- Closes the motor room of a robot joint and holds the shaft's rear bearing, the brake and the circuit boards. It goes in and out from the cap end.
- Datum: a ledge in the housing, z toward the cap. Below it the bore is 85 mm; above it, 98 mm.
- Housing threads: four M3 on a 91 mm circle.
- Stator: 85 mm across, its end at −5, to be held down with some give. Its winding, 54 to 80 mm across, rises to −1. Three motor leads and two thin sensor leads come up at one side.
- Rotor: 51 mm across, turning with the shaft, its end at −4.
- Bearing: 42 × 7 mm, from −2 to +5, held on the shaft by a circlip above it.
- Brake: 74 mm across, seated at +5, three M3 screws on a 64 mm circle, 1.8 Nm.
- Boards: four M3 standoffs on an 89 mm circle, seated at +6.5. Their heat comes down these posts.
- The housing's ledge lies under the standoffs.
- Angles, counterclockwise from the housing's side branch as seen from the cap: first housing thread 15°, first brake screw 0°, first standoff 45°, motor and sensor leads 90°. Each circle is evenly divided.
- 6,000 a year.

Bearing, brake and housing bore share one axis, and the boards' heat must spread outward. Turned 6061-T6 serves both.

The rim is 97 mm across and 6.5 thick, and rests on the ledge. A skirt of 84.96 mm reaches down the housing's bore and centres the part. It ends 1.5 mm short of the stator, where a 1.8 mm O-ring is squeezed by 0.3 mm. This holds the stator down and takes up small errors of length.

The skirt's inside clears the winding at 80.6 mm, and the bearing's hub clears it from within at 47 mm. The hub ends at −3.5, 0.5 mm above the rotor. Under the bearing a lip closes to 39.6 mm, so once the brake and the shaft's circlip are off, lifting the carrier draws the bearing off the shaft.

The brake lies in a recess of 74.1 mm, 1.5 deep. The standoffs' threads go right through above the ledge. With the posts out, longer screws in them jack the carrier free. A slot 14 mm wide lets the motor's leads up.

CAD program (build123d, mm):

```python
"""Large carrier. Holds the rear bearing, the brake and the boards. Its skirt centres it in the housing's bore and holds the stator down through an O-ring.
The standoffs' threads go through over the housing's ledge: screws in them jack it out, and its lip draws the bearing off the shaft once the circlip is off.
The housing's ledge, the brief's datum, is at z = 88 here; +z runs toward the cap, and +x along the housing's branch."""

import math
from types import SimpleNamespace
from build123d import *

CLEARANCE = {2: 2.4, 2.5: 2.9, 3: 3.4, 4: 4.5, 5: 5.5, 8: 9}
BUTTON_HEAD = {2.5: (4.7, 1.4, 1.5), 3: (5.7, 1.65, 2)}  # ISO 7380: head, height, key
SLIP = 0.04
EDGE = 0.3
NOSE_DEPTH = 2
DISC_FLOAT = 0.5
STATOR_GLAND = 1.5
BOARD_T, RING_T, HUB_FLANGE, SPACER = 1.6, 1.5, 1.2, 7
READ_HEAD_H, AIR_GAP = 0.9, 0.4  # the iC-MU's height, and its distance from the ring
HUB_PILOT = 1
POLE_PAIR, TRACK_PITCH = 2.56, 3.6  # the iC-MU's magnetic period, and the distance of its two tracks
GASKET_RECESS = 1
CARRIER_SCREW_ANGLE = 15
BRAKE_SCREW_ANGLE = 0
POST_ANGLE = 45
MOTOR_LEAD_ANGLE = 90
LARGE = SimpleNamespace(
    name="Large", d=116, branch_z=74, branch_x=64, rim_z=133, blend=5,
    cap_h=5, cap_edge=2, disc_d=95, cap_pcd=105, cap_screw=(3, 8), cap_sleeve=(3.2, 4.5, 3),
    # link face and output flange
    boss_d=110, boss_h=3, pilot_d=88, spigot_h=3, bolt_pcd=102, bolts=12, bolt=(4, 35), grip=8, dowel=(4, 16), dowel_in=5,
    gear_z=9, gear_pilot_d=86, skirt_d=111, skirt_top=38, flange_pcd=98, flange_screw=(3, 10), key_hole=5, head_pocket=8, key_angle=0,
    key_way=6.5, key_step=56,
    # strain-wave gear, size 25
    gear=25, ring_top=30, spline_d=85, spline_top=42, spline_pcd=77, spline_screws=16, spline_screw=(4, 12), spot_d=7.5, spot_z=49,
    flex_d=61.2, cam_d=45.2, wave_z=(28, 36), wave_pcd=28.5, wave_screw=(3, 12), gear_grams=(610, 540, 160), torque=(125, 150),
    spline_ring=(65, 1.5), flange_ring=(87, 1.5),
    # shaft, bearings and seal
    tube_bore=17, tube_collar=24, tube_pitch=1, shaft_bore=22, shoulder_d=38.5, press=0.04, bearing_press=0.018,
    shaft_seal=(35, 42, 4), front=("6807-ZZ", 35, 47, 7), rear=("6806-ZZ", 30, 42, 7), rear_z=86, tube_bearing=("6704-2RS", 20, 27, 4),
    spring_h=1, lip_d=39, lip_t=1.5, hub_d=53, clip=(28.6, 36.4, 1.5),
    # frameless motor
    stator_d=85, stator_z=58, stack=25, winding=(54, 80, 4), stator_bore=52, rotor_seat=32, poles=20, slots=18,
    motor_grams=(500, 170), motor="1.8 Nm 13 A", amps=(16, 20),  # peak of its own motor, and of all that hangs behind it
    # cored rooms of the housing
    floor_z=50, bay_d=109, bay_z=(92, 119), rim_bore=99, wall=4, chuck_way=15,
    # rear carrier and brake
    carrier_d=97, carrier_z=88, carrier_top=94.5, carrier_pcd=91, carrier_screw=(3, 12), slot=(36, 14),
    brake_d=74, brake_top=107, brake_bore=44, brake_pcd=64, brake_screw=(3, 16), disc_z=(97, 99), brake_hub=(27.4, 36, 100),
    brake_grams=(330, 40), brake="1.8 Nm 12 W",
    # encoders and boards
    pole_pairs=64, ring=(41, 56), hub_boss=24, nut=(23, 2.5),
    post_pcd=89, post=(3, 18, 6, 5), board_screw=(3, 16), board_d=97, board_hole=24, link_at=(14, -31),
    motor_plug=(22, 12, 5.5), tube_mouth=19, tie_r=15.5, tube_bend=13, window_mouth=39, window_angle=15, motor_mouth=36, brake_mouth=38,
    way_x=55, core_d=2.6, earth_d=2, phase_d=2, phase_pitch=3.5, lead_r=44, sensor_mouth=(10, 41),
    motor_pins=[(0, y, 1.8) for y in (-3.5, 0, 3.5)], motor_plug_name="MR30 socket with its keyed plug, 30 A",
)
SMALL = SimpleNamespace(
    name="Small", d=78, branch_z=53, branch_x=49, rim_z=99, blend=6,
    cap_h=4, cap_edge=1.8, disc_d=61, cap_pcd=70, cap_screw=(2.5, 8), cap_sleeve=(2.7, 3.8, 2.5),
    # link face and output flange
    boss_d=70, boss_h=2, pilot_d=54, spigot_h=2.5, bolt_pcd=64, bolts=8, bolt=(3, 25), grip=6, dowel=(3, 12), dowel_in=4,
    gear_z=7, gear_pilot_d=52, skirt_d=72, skirt_top=27, flange_pcd=61, flange_screw=(2.5, 8), key_hole=4, head_pocket=6.2, key_angle=22.5,
    key_way=5, key_step=42,
    # strain-wave gear, size 14
    gear=14, ring_top=21, spline_d=50, spline_top=31, spline_pcd=44, spline_screws=8, spline_screw=(3, 8), spot_d=5.9, spot_z=35.5,
    flex_d=35, cam_d=25.1, wave_z=(19, 26), wave_pcd=15.5, wave_screw=(2, 8), gear_grams=(200, 170, 40), torque=(14, 28),
    spline_ring=(37, 0.8), flange_ring=(53, 1),
    # shaft, bearings and seal
    tube_bore=7.5, tube_collar=14, tube_pitch=0.5, shaft_bore=11, shoulder_d=21.6, press=0.03, bearing_press=0.012,
    shaft_seal=(20, 26, 4), front=("6704-ZZ", 20, 27, 4), rear=("6803", 17, 26, 5), rear_z=61, tube_bearing=("6700-2RS", 10, 15, 4),
    spring_h=0.8, lip_d=23.5, lip_t=1.2, hub_d=32, clip=(16.2, 22, 1),
    # frameless motor
    stator_d=50, stator_z=43, stack=15, winding=(33, 46, 3), stator_bore=31, rotor_seat=19, poles=14, slots=12,
    motor_grams=(110, 35), motor="0.3 Nm 3.5 A", amps=(5, 10),
    # cored rooms of the housing
    floor_z=37, bay_d=70, bay_z=(65, 86), rim_bore=64, wall=4, chuck_way=14,
    # rear carrier and brake
    carrier_d=60, carrier_z=62, carrier_top=67, carrier_pcd=55, carrier_screw=(2.5, 10), slot=(20.5, 8),
    brake_d=45, brake_top=77, brake_bore=27, brake_pcd=38, brake_screw=(2.5, 12), disc_z=(68.5, 70), brake_hub=(15.2, 21, 70.5),
    brake_grams=(95, 10), brake="0.3 Nm 6 W",
    # encoders and boards
    pole_pairs=32, ring=(16, 30), hub_boss=12.4, nut=(12, 2),
    post_pcd=55, post=(2.5, 15, 4, 4), board_screw=(2.5, 16), board_d=62, board_hole=13, link_at=(12, -19),
    motor_plug=(10, 11, 2.4), tube_mouth=13, tie_r=10.5, tube_bend=8, window_mouth=22.5, window_angle=0, motor_mouth=23, brake_mouth=23.5,
    way_x=35, core_d=2, earth_d=1.6, phase_d=1.2, phase_pitch=2, lead_r=27.5, sensor_mouth=(8, 24),
    motor_pins=[], motor_plug_name="Pico-Lock 2.0 socket with its keyed plug, 3 ways, 6.5 A",
)
SIGNAL_D, WIRE_GAP = 1, 0.1  # the harness is a row of three cores and a row of four thin wires
for s in (LARGE, SMALL):
    s.bolt_angle = 180 / s.bolts
    s.short_dowel = (s.dowel[0], 2 * s.dowel_in)
    s.tube_d = s.tube_bearing[1]
    s.tube_z = s.boss_h - 1.5
    s.pilot_depth = s.spigot_h + 1.5
    s.flange_z = s.boss_h - s.spigot_h
    s.flange_top = s.gear_z + 1.5
    s.flange_seat = s.boss_h + round(BUTTON_HEAD[s.flange_screw[0]][1] + 0.3, 1)
    s.groove_z = s.boss_h + 3
    s.pocket_top = s.ring_top + s.bolt[0] + s.grip + 0.5
    s.nose_z = s.wave_z[1] - NOSE_DEPTH
    s.lip_z = s.spline_top + s.shaft_seal[2]
    s.spring_z = s.lip_z + s.lip_t
    s.front_z = s.spring_z + s.spring_h
    s.hub_top = s.front_z + s.front[3]
    s.rotor_z = s.stator_z - 1
    s.stator_top = s.stator_z + s.stack
    s.brake_z = s.rear_z + s.rear[3]
    s.brake_seat = s.brake_top - s.brake_screw[0]
    s.flats_z = s.disc_z[0] - DISC_FLOAT
    s.motor_hub_z = s.brake_hub[2] + DISC_FLOAT
    s.encoder_z = s.carrier_top + s.post[1]
    s.encoder_top = s.encoder_z + BOARD_T
    s.head_r = (s.pole_pairs * POLE_PAIR / math.pi - TRACK_PITCH) / 2  # the master track is the outer one
    s.motor_ring_z = s.encoder_z - READ_HEAD_H - AIR_GAP - RING_T
    s.output_ring_z = s.encoder_top + READ_HEAD_H + AIR_GAP
    s.tube_bearing_z = s.motor_ring_z - s.tube_bearing[3]
    s.shaft_top = s.tube_bearing_z - 0.3
    s.shaft_thread = s.tube_bearing[2] - 1
    s.relief_z = s.motor_hub_z + HUB_PILOT
    s.tube_thread_z = s.encoder_z + 1
    s.hub_thread_z = s.tube_thread_z + 1  # the output hub can be set 1 mm lower or higher
    s.nut_z = s.output_ring_z + RING_T + HUB_FLANGE
    s.tube_top = s.nut_z + s.nut[1] + 0.6
    s.core_pitch = (s.core_d + s.earth_d) / 2 + WIRE_GAP
    s.bundle = (2 * s.core_pitch + s.core_d, s.core_d + WIRE_GAP + SIGNAL_D)
    s.drive_z = s.encoder_top + SPACER
    s.plug_z = s.drive_z + BOARD_T
    s.gasket_z = s.rim_z - GASKET_RECESS
    s.cap_seat = s.cap_sleeve[2] - GASKET_RECESS
DOWN = (Align.CENTER, Align.CENTER, Align.MAX)


class Round(float):
    """The radius of a profile's corner; a plain number in its place is a chamfer."""


def chamfered(profile):
    """The (r, z) corners of a closed profile, with its chamfers worked in."""
    points = []
    for before, (r, z, *size), after in zip(profile[-1:] + profile[:-1], profile, profile[1:] + profile[:1]):
        if size and not isinstance(size[0], Round):
            for other in (before, after):
                share = size[0] / math.dist(other[:2], (r, z))
                points.append((r + (other[0] - r) * share, z + (other[1] - z) * share))
        else:
            points.append((r, z))
    return points


def half_section(profile):
    """A sketch in the XZ plane, to be revolved about Z."""
    with BuildSketch(Plane.XZ) as sketch:
        Polygon(*chamfered(profile), align=None)
        for r, z, *size in profile:
            if size and isinstance(size[0], Round):
                fillet(sketch.vertices().sort_by_distance((r, z, 0))[0], float(size[0]))
    return sketch.sketch


def circle_of(pcd, count, start=0, z=0):
    """Places on a bolt circle."""
    return [Rot(0, 0, start + 360 * k / count) * Pos(pcd / 2, 0, z) for k in range(count)]


def bore(places, d, depth, mode=Mode.SUBTRACT):
    with Locations(*places):
        Cylinder(d / 2, depth, align=DOWN, mode=mode)


def carrier_places(s, z):
    return circle_of(s.carrier_pcd, 4, CARRIER_SCREW_ANGLE, z)


def brake_places(s, z):
    return circle_of(s.brake_pcd, 3, BRAKE_SCREW_ANGLE, z)


def post_places(s, z):
    return circle_of(s.post_pcd, 4, POST_ANGLE, z)


def carrier_profile(s):
    seat, lip, rim, low = s.rear[2] / 2, s.rear[2] / 2 - 1.2, s.carrier_d / 2, s.stator_top + STATOR_GLAND
    recess, skirt, pilot = s.brake_d / 2 + 0.05, s.winding[1] / 2 + 0.3, (s.stator_d - SLIP) / 2
    return [(lip, low), (seat + 2.5, low), (seat + 2.5, s.carrier_z), (skirt, s.carrier_z), (skirt, low), (pilot, low, EDGE), (pilot, s.carrier_z),
            (rim, s.carrier_z, EDGE), (rim, s.carrier_top, EDGE), (recess, s.carrier_top, EDGE), (recess, s.brake_z), (seat, s.brake_z, EDGE),
            (seat, s.rear_z), (lip, s.rear_z)]


L = LARGE
s = L

start, width = s.slot
with BuildPart() as carrier:
    revolve(half_section(carrier_profile(s)), Axis.Z)
    bore(carrier_places(s, s.carrier_top), CLEARANCE[s.carrier_screw[0]], s.carrier_top - s.carrier_z)
    bore(post_places(s, s.carrier_top), s.post[0], s.carrier_top - s.carrier_z)
    bore(brake_places(s, s.brake_z), s.brake_screw[0], s.brake_z - s.carrier_z)
    with BuildSketch(Plane.XY.offset(s.stator_top)):  # slot for the motor's leads
        with Locations(*circle_of(2 * start + s.d / 2, 1, MOTOR_LEAD_ANGLE)):
            RectangleRounded(s.d / 2, width, 3)
    extrude(amount=s.carrier_top - s.stator_top, mode=Mode.SUBTRACT)

result = carrier.part
```
